This is the fixed, internally toothed housing of a small strain wave gear for a robot joint. Heights count from its joint with the output bearing.

- Bearing below: 55 mm across, with a 41 mm H6 recess 3.5 mm deep. Eight M3 screws on a 49 mm circle reach 7 mm past the joint.
- Cup inside: 200 teeth of module 0.175, wall 34.4 mm across, mouth at 19.4 mm. A wave bearing at 13.0 to 19.3 mm lifts the mouth by one module at two lobes.
- Ratio 100, with the cup as output.
- Arm casting: 56 mm H7 bore below the flange; room 82 mm across.
- Motor plate: face at 17.5 mm, bore 38 mm H7, O-ring 47.5 x 2 mm.
- On a 65 mm circle, six passing M4 screws alternate with six M4 threads.
- Peak torque 36 N·m; almost no backlash.
- The shop's hobs begin at module 0.3.
- 3,000 a year.

A ratio of 100 with a 200-tooth cup needs 202 teeth here. A hob cannot work inside so small a ring, so the teeth are broached in a turned 42CrMo4 ring. They run from 12.5 to 19.5 mm and cover the wave bearing. A 0.5 mm chamfer leads the cup in.

Teeth and housing are one piece: only 1.2 mm lies between the tooth roots and the 38 mm pilot, too little for a separate ring.

The spigot is 3 mm long in the 3.5 mm recess, so the flat joint seats first. It has a nominal 0.004 mm of play, because any offset would tilt the thin cup. Below the teeth the bore is clear of the cup: it widens from 38 mm at the joint to 42 mm, where a 2 mm high pocket holds grease.

The flange is 73 mm across and 7 mm thick, which leaves 1.75 mm outside the 4.5 mm holes. The M3 threads are 8 mm deep for screws that reach 7 mm. The face groove is 1.5 mm deep and squeezes the 2 mm cord by a quarter.

The model, in build123d:

```python
"""Circular spline 14. Flange, skirt and internal gear in one; z = 0 is its joint with the bearing.

Names that end in _Z or _z are heights from the unit's output face, 16.5 mm below that joint.
"""

import math
from dataclasses import dataclass
from build123d import *

EDGE = 0.3  # lead-in chamfer
FINE_EDGE = 0.15
ROOT_R = 0.5  # radius in turned shoulders
PILOT_R = 0.25  # at the foot of a pilot, clear of its mate's lead-in
PITCH = {2: 0.4, 3: 0.5, 4: 0.7, 5: 0.8}  # ISO 261 coarse
CLEARANCE = {2: 2.4, 3: 3.4, 4: 4.5, 5: 5.5}  # ISO 273 medium
PRESSURE_ANGLE = 8  # on the pitch circle
WAIST_ANGLE = 3  # of the flank, where head and root meet
TOOTH_HEAD_R = math.pi / 4 / math.cos(math.radians(PRESSURE_ANGLE))  # half a pitch thick: the flanks meet about 0.001 mm tight
ADDENDUM = 0.6
TOOTH_LEAD_DEPTH = 1.2
EXTRA_TEETH = 2
FLANGE_HOLES = 6  # plain ones, and as many tapped ones between them
FLANGE_SCREW = 4
MOTOR_PILOT_H = 2
BODY_PILOT_LEAD = 0.9
RING_LEAD = 0.5  # chamfer where the cup enters the internal teeth
FACE_GROOVE_W = 2.8
FACE_GROOVE_DEPTH = 1.5
RING_STRETCH = 0.2  # on the diameter: keeps an O-ring on its seat until the host's plate squeezes it
SPIGOT_H = 3
SPIGOT_WALL = 1.5
SPIGOT_PLAY = 0.004  # h6 in the bearing's ground seat: it centres the teeth on the cup's boss
GREASE_POCKET = 2  # widening of the bore under the teeth, a side
GREASE_POCKET_H = 2
SKIRT_TAP_DEPTH = 8
DRILL_PAST = 2.5  # pitches of drilled hole under a blind thread
BEARING_Z = 16.5  # joint with the circular spline
BEARING_SCREW = 3
SPLIT_GLAND_W = 1.1
SEAL_SECTION = 4.5
BOSS_Z = 12.5  # seat of the flexspline
OUTPUT_HOLES = 6  # as many cup screws and dowels, which carry the torque together
DOWEL_L = 6
DOWEL_PCD = 15.2
DOWEL_DROP = 0.4  # below the clamp ring, which traps it
CUP_DROP = 0.1  # rim below the motor pilot
CLAMP_EDGE_R = 1.5  # from the edge of the cup's boss the rim curves clear of the diaphragm, and stands out past the screw heads


@dataclass
class Size:
    """What differs between the frame sizes."""

    name: str
    ratio: int
    module: float
    rated_nm: float
    peak_nm: float
    axial_n: float
    grams: int
    flange_d: float
    flange_t: float
    flange_pcd: float
    hole_edge: float
    face_z: float
    motor_pilot_d: float
    body_pilot_d: float
    body_pilot_h: float
    face_groove_d: float
    cup_room_d: float
    tooth_w: float
    race_d: float
    collar_d: float
    bearing_pcd: float
    bearing_screws: int
    track_d: float
    rollers: int
    register_d: float
    split_ring_bore: float
    land_d: float
    output_ring_bore: float
    output_cord: float
    output_step_h: float
    output_bore: float
    output_pcd: float
    output_screw: int
    output_tap_depth: float
    cup_pcd: float
    cup_screw_l: float
    cup_bore: float
    cup_wall: float
    boss_d: float
    boss_t: float
    clamp_t: float
    cam_d: float
    cam_z: float
    wave_w: float
    ball_d: float
    at: tuple
    housing_angle: float
    bearing_angle: float
    key_angle: float

    def __post_init__(self):
        self.cup_teeth = EXTRA_TEETH * self.ratio
        self.ring_teeth = self.cup_teeth + EXTRA_TEETH
        self.cup_tip_d = self.module * (self.cup_teeth + 2 * ADDENDUM)
        self.cup_nose_d = self.cup_tip_d - 2 * TOOTH_LEAD_DEPTH * self.module
        self.ring_tip_d = self.module * (self.ring_teeth - 2 * ADDENDUM)
        self.face_h = self.face_z - BEARING_Z
        self.skirt_h = self.face_h - self.flange_t
        self.housing_h = self.face_h + MOTOR_PILOT_H
        self.spigot_d = self.cup_room_d + 2 * SPIGOT_WALL
        self.seal_d = self.land_d + 2 * SEAL_SECTION
        self.split_rib_d = self.register_d - 2 * SPLIT_GLAND_W
        self.output_face_d = self.output_ring_bore + RING_STRETCH
        self.cup_l = self.face_z + MOTOR_PILOT_H - CUP_DROP - BOSS_Z
        self.floor_z = BOSS_Z + self.boss_t
        self.dowel_seat = DOWEL_L + DOWEL_DROP - self.boss_t
        self.clamp_d = self.boss_d + 2 * CLAMP_EDGE_R
        self.clamp_bore = self.output_bore - 2 * SPIGOT_WALL
        self.ball_pcd = (self.cam_d + self.cup_bore) / 2
        self.wave_z = self.cam_z - self.wave_w  # the cam's shoulder
        # The cup flares from its floor: this rise of the cam at the balls bends the mouth out by one module
        self.lobe = round(self.module * (self.wave_z + self.wave_w / 2 - self.floor_z) / (self.cup_l - self.boss_t), 2)
        # The cup is timed to the cam, so that its teeth stand in the ring's gaps at both lobes
        self.output_angle = self.housing_angle - (self.key_angle - self.housing_angle) / self.ratio
        # Hole circles: diameter, count, first angle
        self.plain_holes = (self.flange_pcd, FLANGE_HOLES, 0)
        self.tapped_holes = (self.flange_pcd, FLANGE_HOLES, 180 / FLANGE_HOLES)
        self.bearing_holes = (self.bearing_pcd, self.bearing_screws, self.bearing_angle)
        self.join_holes = (self.bearing_pcd, self.bearing_screws // 2, self.bearing_angle + 180 / self.bearing_screws)
        self.output_holes = (self.output_pcd, OUTPUT_HOLES, 0)
        self.dowel_holes = (DOWEL_PCD, OUTPUT_HOLES, 0)
        self.cup_holes = (self.cup_pcd, OUTPUT_HOLES, 180 / OUTPUT_HOLES)


S14 = Size(
    name="14", ratio=100, module=0.175,
    rated_nm=10, peak_nm=36, axial_n=3000, grams=520,
    flange_d=73, flange_t=7, flange_pcd=65, hole_edge=0.1, face_z=34, face_groove_d=47.6,
    motor_pilot_d=38, body_pilot_d=56, body_pilot_h=3.5,  # pilots h7
    race_d=55, bearing_pcd=49, bearing_screws=8,
    collar_d=42.5, track_d=35, rollers=36, register_d=44, split_ring_bore=42, land_d=31,
    output_ring_bore=29, output_cord=0.5, output_step_h=0.4,
    output_bore=11, output_pcd=23, output_screw=4, output_tap_depth=8,
    cup_room_d=38, tooth_w=7, cup_wall=0.25, boss_d=23, boss_t=2.4, clamp_t=2, cup_pcd=17, cup_screw_l=12,
    cup_bore=33.9, cam_d=25.1, cam_z=35.8, wave_w=6.3, ball_d=3.175,
    at=(0, 0, 0), housing_angle=18, bearing_angle=0, key_angle=-107,
)


def half_section(*corners):
    """The section of a turned piece, from corners (diameter, z) or (diameter, z, chamfer or fillet, size)."""
    with BuildSketch(Plane.XZ) as half:
        with BuildLine():
            Polyline([(d / 2, z) for d, z, *_ in corners], close=True)
        make_face()
        for d, z, finish, size in sorted((c for c in corners if len(c) == 4), key=lambda c: c[3]):
            finish(half.vertices().sort_by_distance((d / 2, z, 0))[0], size)
    return half.sketch


def spots(circle):
    """The x and y of each hole of a hole circle."""
    pcd, count, first = circle
    angles = [math.radians(first + 360 * k / count) for k in range(count)]
    return [(pcd / 2 * math.cos(a), pcd / 2 * math.sin(a)) for a in angles]


def holes(circle, d, z):
    """A sketch of the holes of a hole circle, at height z."""
    with BuildSketch(Plane.XY.offset(z)) as sketch:
        with Locations(spots(circle)):
            Circle(d / 2)
    return sketch.sketch


def spline_arcs(module, teeth, internal=False):
    """Head and root arcs of a gear, in turn; the blank gives the tips. On +x lies a tooth, or an internal gear's gap."""
    pressure, waist = math.radians(PRESSURE_ANGLE), math.radians(WAIST_ANGLE)
    centre = -TOOTH_HEAD_R * math.sin(pressure)
    half, waist_h = TOOTH_HEAD_R * math.cos(waist), centre + TOOTH_HEAD_R * math.sin(waist)
    root_h = waist_h - (math.pi / 2 - half) * (1 - math.sin(waist)) / math.cos(waist)
    head = ((-half, waist_h), (0, centre + TOOTH_HEAD_R), (half, waist_h))
    root = ((half, waist_h), (math.pi / 2, root_h), (math.pi - half, waist_h))

    def point(k, along, height):
        if internal:
            along, height = along + math.pi / 2, -height
        return Vector(module * (teeth / 2 + height), 0).rotate(Axis.Z, 360 * (k + along / math.pi) / teeth)

    return [Edge.make_three_point_arc(*(point(k, *p) for p in arc)) for k in range(teeth) for arc in (head, root)]


def circular_spline_section(s):
    teeth_from, pilot_from = s.housing_h - s.tooth_w, s.skirt_h - s.body_pilot_h
    return half_section(
        (s.cup_room_d, -SPIGOT_H, chamfer, EDGE),
        (s.spigot_d - SPIGOT_PLAY, -SPIGOT_H, chamfer, EDGE),
        (s.spigot_d - SPIGOT_PLAY, 0),
        (s.race_d, 0, chamfer, EDGE),
        (s.race_d, pilot_from - BODY_PILOT_LEAD),
        (s.body_pilot_d, pilot_from),
        (s.body_pilot_d, s.skirt_h, fillet, ROOT_R),
        (s.flange_d, s.skirt_h, chamfer, EDGE),
        (s.flange_d, s.face_h, chamfer, EDGE),
        (s.motor_pilot_d, s.face_h, fillet, PILOT_R),
        (s.motor_pilot_d, s.housing_h, chamfer, EDGE),
        (s.ring_tip_d, s.housing_h, chamfer, FINE_EDGE),
        (s.ring_tip_d, teeth_from, chamfer, RING_LEAD),
        (s.cup_room_d + 2 * GREASE_POCKET, teeth_from),
        (s.cup_room_d + 2 * GREASE_POCKET, teeth_from - GREASE_POCKET_H),
        (s.cup_room_d, 0),
    )


s = S14

with BuildPart() as housing:
    revolve(circular_spline_section(s), Axis.Z)
    # O-ring groove for the motor plate
    with BuildSketch(Plane.XY.offset(s.face_h)):
        Circle(s.face_groove_d / 2 + FACE_GROOVE_W)
        Circle(s.face_groove_d / 2, mode=Mode.SUBTRACT)
    extrude(amount=-FACE_GROOVE_DEPTH, mode=Mode.SUBTRACT)
    # Flange holes, plain and tapped in turn
    for circle, d in ((s.plain_holes, CLEARANCE[FLANGE_SCREW]), (s.tapped_holes, FLANGE_SCREW)):
        with Locations([(x, y, s.face_h) for x, y in spots(circle)]):
            CounterSinkHole(d / 2, d / 2 + s.hole_edge, counter_sink_angle=90)
    # Blind threads for the bearing screws
    pitch = PITCH[BEARING_SCREW]
    extrude(holes(s.bearing_holes, BEARING_SCREW, 0), SKIRT_TAP_DEPTH, mode=Mode.SUBTRACT)
    extrude(holes(s.bearing_holes, BEARING_SCREW - pitch, SKIRT_TAP_DEPTH), DRILL_PAST * pitch, mode=Mode.SUBTRACT)
    # Internal teeth
    with BuildSketch(Plane.XY.offset(s.housing_h)):
        make_face(spline_arcs(s.module, s.ring_teeth, internal=True))
    extrude(amount=-s.tooth_w, mode=Mode.SUBTRACT)

result = housing.part
```
